A wrench's flat steel shank needs building up to a hand-filling grip. This is the firm inner body. Datum: handle axis, x from the head, mid-plane z=0.

- Shank: 23 mm wide at x=100, 27 at 220, rounded end at 279; 10.5 mm thick at x=100, 7.8 at 259. Each face has a sunk panel, 84 × 11 mm round x=138, leaving a 6 mm web. Oval eye 23.5 × 13 mm at x=259, widening 7° toward both faces.
- A soft skin, 2 mm thick, goes over it from x=85. The finished grip is 32.5–37.5 mm wide as far as x=253, at most 19 mm thick there, ending at x=283, with low bumps on the +y edge at x=110, 151 and 192.
- Must hang on a 6 mm peg.
- Must not slide or turn under a 2.24 kN hand load at x=230.
- Oil, grease, rain.
- 100,000 a year.

Polypropylene resists oil and is cheap, but it does not stick to steel. I therefore injection mould it straight over the shank and let shape do the holding: it fills the sunk panels and passes through the eye. There it lines a 19.5 × 9 mm hang hole with about 2 mm of plastic, so the peg never touches steel.

Under the skin the core lies 2 mm below the finished surface and follows the bumps. In front, a 19 mm thick collar, slanted 27°, gives the skin an edge to end against. On each face an oval pad, about 91 × 30 mm, rises flush with the skin.

The mould must hold the shank still against the melt. It grips both edges at x=130 and 170, which leaves 2 mm notches, and the tip, so the core stops at x=277. The skin fills these places later and keys into them. A flat on the last bump takes the gate, where the skin hides it.

The part in FreeCAD (millimetres):

```python
"""Grip core."""

import math
import FreeCAD as App
import Part
from FreeCAD import Vector

HEAD_ANGLE, HANDLE_OFFSET = 22.5, 9
RIDGE_X = 13.5
HEAD_T, NECK_TAPER = 19, 5
DRAFT, HOLE_DRAFT, CORNER_R, EDGE_R = 6, 7, 2.5, 1  # of the forgings
FIXED_BACK = [(20.5, 23.5), (-6, 22.5)]
SHOULDER_MID, HEEL, NECK_START, NECK_MID = (38, -7.5), (13, -54.5), (36, -50), (52, -49)
NECK_TOP, NECK_BOTTOM = (64, 12.5), (80, 13)
WAIST, EYE_ARC, SHANK_END = (100, 11.5), [(220, 13.5), (250, 11.5), (275, 4.5)], 279
NECK_T, EYE_T = 11, 7
WEB_X, WEB_L, WEB_W, WEB_T, WEB_DRAFT, WEB_R = 138, 84, 11, 6, 30, 1.5
SLANT, GRIP_DRAFT = 27, 3
SKIN, HANG_LINING = 2, 2
COLLAR = [(70, 30.5, 15, 1, SLANT), (73, 35.5, 19, 1, SLANT), (85, 33.5, 19, 1, SLANT)]
GRIP = [COLLAR[-1], (102, 32.5, 18.5, 0.95, 16), (124, 34, 18.5, 0.9, 6), (148, 35.5, 18.5, 0.9, 0), (172, 37, 18.5, 0.9, 0),
        (196, 37.5, 18.5, 0.9, 0), (220, 37, 18, 0.9, 0), (240, 35.5, 17, 0.9, 0), (253, 33, 16.5, 0.9, 0),
        (264, 27.5, 16, 0.9, 0), (273, 21, 15, 0.9, 0), (279, 14, 12.5, 0.8, 0), (282, 8, 8, 0.65, 0)]
GRIP_END, POINT_W = 283, 0.01  # the grip closes almost to a point
CORE_END, NOTCH_X, NOTCH_Y, NOTCH_W = 277, (130, 170), 9.5, 2  # the core's mould holds the shank by its tip and by both edges
GATE_Y = COLLAR[1][1] / 2  # a flat on the core's last bump takes its gate
OVAL_X, OVAL_L, OVAL_W, OVAL_DRAFT = 230, 91.5, 30, 1
HANG_X, HANG_L, HANG_W, HANG_DRAFT, HANG_R = 259, 19.5, 9, 3, 1
BUMP_X, BUMP_PITCH, BUMP_Y, BUMP_R, BUMP_H = 110, 41, (14.5, 15.5, 16.5), 3.5, 7.5
Z = Vector(0, 0, 1)
HANDLE = App.Placement(Vector(), App.Rotation(Z, -HEAD_ANGLE)) * App.Placement(
    Vector(0, -HANDLE_OFFSET, 0), App.Rotation()
)  # the grip's place on the frame
NECK_SLOPE = math.tan(math.radians(NECK_TAPER))


def beside(edge, point):
    """How far a point lies to the left of an edge's line or circle, and the direction to the left there."""
    curve = edge.Curve
    if isinstance(curve, Part.Circle):
        out = point - curve.Center
        return curve.Axis.z * (curve.Radius - out.Length), out * (-curve.Axis.z / out.Length)
    ahead = edge.tangentAt(edge.FirstParameter)
    left = Vector(-ahead.y, ahead.x, 0)
    return (point - edge.valueAt(edge.FirstParameter)).dot(left), left


def rounded(outline, radius):
    """A counterclockwise outline of lines and arcs with all its corners rounded."""
    fillets = []
    for i, after in enumerate(outline):
        before = outline[i - 1]
        turn = before.tangentAt(before.LastParameter).cross(after.tangentAt(after.FirstParameter)).z
        r = math.copysign(radius, turn)
        # Step from the corner to the point that lies one radius from both edges
        centre = after.valueAt(after.FirstParameter)
        for _ in range(20):
            (d1, n1), (d2, n2) = beside(before, centre), beside(after, centre)
            e1, e2 = r - d1, r - d2
            det = n1.x * n2.y - n1.y * n2.x
            centre = centre + Vector((e1 * n2.y - e2 * n1.y) / det, (e2 * n1.x - e1 * n2.x) / det, 0)
        n1, n2 = beside(before, centre)[1], beside(after, centre)[1]
        middle = n1 + n2
        fillets.append((centre - n1 * r, centre - middle * (r / middle.Length), centre - n2 * r))
    edges = []
    for i, edge in enumerate(outline):
        start, end = fillets[i][2], fillets[(i + 1) % len(fillets)][0]
        edges.append(Part.Arc(*fillets[i]).toShape())
        if isinstance(edge.Curve, Part.Circle):
            centre = edge.Curve.Center
            out = (start - centre) + (end - centre)
            edges.append(Part.Arc(start, centre + out * (edge.Curve.Radius / out.Length), end).toShape())
        else:
            edges.append(Part.LineSegment(start, end).toShape())
    return edges


def drafted(outline, height, draft):
    """A solid that narrows by its draft as it rises from a counterclockwise outline without sharp corners."""
    inward = height * math.tan(math.radians(draft))
    floor = outline[0].valueAt(outline[0].FirstParameter).z
    faces = []
    for edge in outline:
        low, high = [], []
        for t in (edge.FirstParameter, edge.LastParameter):
            point, ahead = edge.valueAt(t), edge.tangentAt(t)
            low.append(point)
            high.append(point + Vector(-ahead.y * inward, ahead.x * inward, height))
        if isinstance(edge.Curve, Part.Circle):
            slant = Part.LineSegment(low[0], high[0]).toShape()
            angle = math.degrees(edge.LastParameter - edge.FirstParameter)
            faces.append(slant.revolve(edge.Curve.Center, edge.Curve.Axis, angle))
        else:
            faces.append(Part.Face(Part.makePolygon([low[0], low[1], high[1], high[0], low[0]])))
    caps = []
    for z in (floor, floor + height):
        rim = [e for face in faces for e in face.Edges if abs(e.CenterOfMass.z - z) < 1e-6]
        caps.append(Part.Face(Part.Wire(rim)))
    return Part.Solid(Part.Shell(faces + caps))


def shank(side, *points):
    """Points along one edge of the shank, in the frame."""
    return [HANDLE.multVec(Vector(x, side * y, 0)) for x, y in points]


def oval(x, length, width, draft):
    """An oval through the handle that widens by its draft from the parting toward both faces."""
    grow = HEAD_T * math.tan(math.radians(draft))
    sections = []
    for z, g in ((-HEAD_T, grow), (0, 0), (HEAD_T, grow)):
        ellipse = Part.Ellipse(Vector(x, 0, z), length / 2 + g, width / 2 + g)
        sections.append(Part.Wire([ellipse.toShape()]))
    return Part.makeLoft(sections, True, True)


def shank_forging():
    """The shank as it leaves the dies, in the handle's own frame, with a plain block for the head."""
    neck_x = RIDGE_X + (HEAD_T - NECK_T) / 2 / NECK_SLOPE
    lower = shank(-1, NECK_BOTTOM, WAIST, *EYE_ARC)
    upper = shank(1, NECK_TOP, WAIST, *EYE_ARC)
    tip = shank(1, (SHANK_END, 0))[0]
    back_top, back_end = [Vector(x, y, 0) for x, y in FIXED_BACK]
    heel, neck_start, neck_mid, shoulder_mid = [
        Vector(x, y, 0) for x, y in (HEEL, NECK_START, NECK_MID, SHOULDER_MID)
    ]
    curves = [
        Part.LineSegment(back_top, back_end),
        Part.LineSegment(back_end, heel),
        Part.LineSegment(heel, neck_start),
        Part.Arc(neck_start, neck_mid, lower[0]),
        Part.LineSegment(lower[0], lower[1]),
        Part.LineSegment(lower[1], lower[2]),
        Part.Arc(lower[2], lower[3], lower[4]),
        Part.Arc(lower[4], tip, upper[4]),
        Part.Arc(upper[4], upper[3], upper[2]),
        Part.LineSegment(upper[2], upper[1]),
        Part.LineSegment(upper[1], upper[0]),
        Part.Arc(upper[0], shoulder_mid, back_top),
    ]
    outline = rounded([curve.toShape() for curve in curves], CORNER_R)
    # Thinning from the neck toward the eye
    start_x = 2 * neck_x - SHANK_END
    profile = [(start_x, 0), (SHANK_END, 0), (SHANK_END, EYE_T / 2), (start_x, NECK_T - EYE_T / 2), (start_x, 0)]
    wedge = Part.Face(Part.makePolygon([Vector(x, -SHANK_END, z) for x, z in profile]))
    wedge = wedge.extrude(Vector(0, 2 * SHANK_END, 0))
    blank = drafted(outline, HEAD_T / 2, DRAFT).common(wedge)
    top = max(blank.Faces, key=lambda f: f.CenterOfMass.z)
    blank = blank.makeFillet(EDGE_R, top.Edges)
    blank.Placement = HANDLE.inverse()
    # The shank's sunk web and its eye key the grip
    r, z = WEB_W / 2, WEB_T / 2
    left, right = WEB_X - WEB_L / 2 + r, WEB_X + WEB_L / 2 - r
    slot = [
        Part.LineSegment(Vector(left, -r, z), Vector(right, -r, z)),
        Part.Arc(Vector(right, -r, z), Vector(right + r, 0, z), Vector(right, r, z)),
        Part.LineSegment(Vector(right, r, z), Vector(left, r, z)),
        Part.Arc(Vector(left, r, z), Vector(left - r, 0, z), Vector(left, -r, z)),
    ]
    web = drafted([curve.toShape() for curve in slot], NECK_T / 2, -WEB_DRAFT)
    web_room = App.BoundBox(WEB_X - WEB_L, -0.75 * WEB_W, 0, WEB_X + WEB_L, 0.75 * WEB_W, NECK_T)
    half = blank.cut(web)
    half = half.makeFillet(WEB_R, [e for e in half.Edges if web_room.isInside(e.BoundBox) and e.Length > WEB_T])
    half = half.cut(oval(HANG_X, HANG_L + 2 * HANG_LINING, HANG_W + 2 * HANG_LINING, HOLE_DRAFT))
    return half.fuse(half.mirror(Vector(), Z))


def grip_section(x, width, thickness, full, slant):
    """A rounded section across the handle, drafted from the parting."""
    angle = math.radians(slant)
    w, h = width / 2 / math.cos(angle), thickness / 2
    lean = w - h * math.tan(math.radians(GRIP_DRAFT))
    edges = []
    for s in (1, -1):
        for poles in (
            [(s * w, 0), (s * lean, s * full * h), (s * full * w, s * h), (0, s * h)],
            [(0, s * h), (-s * full * w, s * h), (-s * lean, s * full * h), (-s * w, 0)],
        ):
            curve = Part.BezierCurve()
            curve.setPoles([Vector(x - u * math.sin(angle), u * math.cos(angle), v) for u, v in poles])
            edges.append(curve.toShape())
    return Part.Wire(edges)


def grip_body(inset=0):
    """The grip behind the collar, with its three bumps, less a layer of that thickness."""
    sections = []
    for x, width, thickness, full, slant in GRIP:
        nose = max(0, (x - HANG_X) / (GRIP_END - HANG_X))  # toward the end, the layer lies more along than across
        across = 2 * inset * (1 - nose ** 4 * 0.7)
        sections.append(grip_section(x - inset * nose, width - across, thickness - across, full, slant))
    sections.append(grip_section(GRIP_END - inset, POINT_W, POINT_W, GRIP[-1][3], 0))
    body = Part.makeLoft(sections, True, False, False, 8)
    for k, y in enumerate(BUMP_Y):
        centre = Vector(BUMP_X + k * BUMP_PITCH, y - inset, 0)
        top = Vector(0, 0, BUMP_H - inset)
        ellipse = Part.Ellipse(centre + top, centre + Vector(0, BUMP_R, 0), centre)
        half_oval = Part.Wire([
            Part.ArcOfEllipse(ellipse, 0, math.pi).toShape(),
            Part.LineSegment(centre - top, centre + top).toShape(),
        ])
        body = body.fuse(Part.Face(half_oval).revolve(centre, Z, 360))
    return body


def shank_holders():
    """Where the core's mould bears on the shank; the soft grip fills these places and keys into them."""
    notches = []
    for x in NOTCH_X:
        for side in (1, -1):
            y = side * 2 * NOTCH_Y
            corners = [
                Vector(x - NOTCH_W / 2, y - NOTCH_Y, 0),
                Vector(x + NOTCH_W / 2, y - NOTCH_Y, 0),
                Vector(x + NOTCH_W / 2, y + NOTCH_Y, 0),
                Vector(x - NOTCH_W / 2, y + NOTCH_Y, 0),
            ]
            outline = [Part.LineSegment(a, b).toShape() for a, b in zip(corners, corners[1:] + corners[:1])]
            notch = drafted(rounded(outline, NOTCH_W / 4), HEAD_T / 2, -1)
            notches.append(notch.fuse(notch.mirror(Vector(), Z)))
    h = HEAD_T / 2
    lean = h * math.tan(math.radians(1))
    profile = [(CORE_END, 0), (CORE_END - lean, -h), (GRIP_END, -h), (GRIP_END, h), (CORE_END - lean, h), (CORE_END, 0)]
    end = Part.Face(Part.makePolygon([Vector(x, -OVAL_W / 2, z) for x, z in profile]))
    return end.extrude(Vector(0, OVAL_W, 0)).fuse(notches)


def core_sleeve():
    """The part of the core that lies under the soft grip."""
    beyond_gate = Part.makeBox(2 * GRIP_END, HEAD_T, 2 * HEAD_T, Vector(-GRIP_END, GATE_Y, -HEAD_T))
    return grip_body(SKIN).cut(shank_holders()).cut(beyond_gate)


def grip_collar():
    return Part.makeLoft([grip_section(*row) for row in COLLAR], True, True)


def core_outside():
    """The hard core as its mould forms it: two oval pads, the sleeve, the collar and the hang hole."""
    hang_room = App.BoundBox(HANG_X - HANG_L, -HANG_W, -HEAD_T, HANG_X + HANG_L, HANG_W, HEAD_T)
    pads = grip_body().common(oval(OVAL_X, OVAL_L, OVAL_W, -OVAL_DRAFT))
    pads = pads.cut(oval(HANG_X, HANG_L, HANG_W, HANG_DRAFT))
    rims = [
        e for e in pads.Edges
        if hang_room.isInside(e.BoundBox) and e.Length > HANG_W and abs(e.CenterOfMass.z) > HANG_R
    ]
    pads = pads.makeFillet(HANG_R, rims)
    sleeve = core_sleeve().cut(oval(HANG_X, HANG_L + 3 * HANG_R, HANG_W + 3 * HANG_R, HANG_DRAFT))
    return pads.fuse(sleeve).fuse(grip_collar())


result = core_outside().cut(shank_forging())
Part.show(result)
```
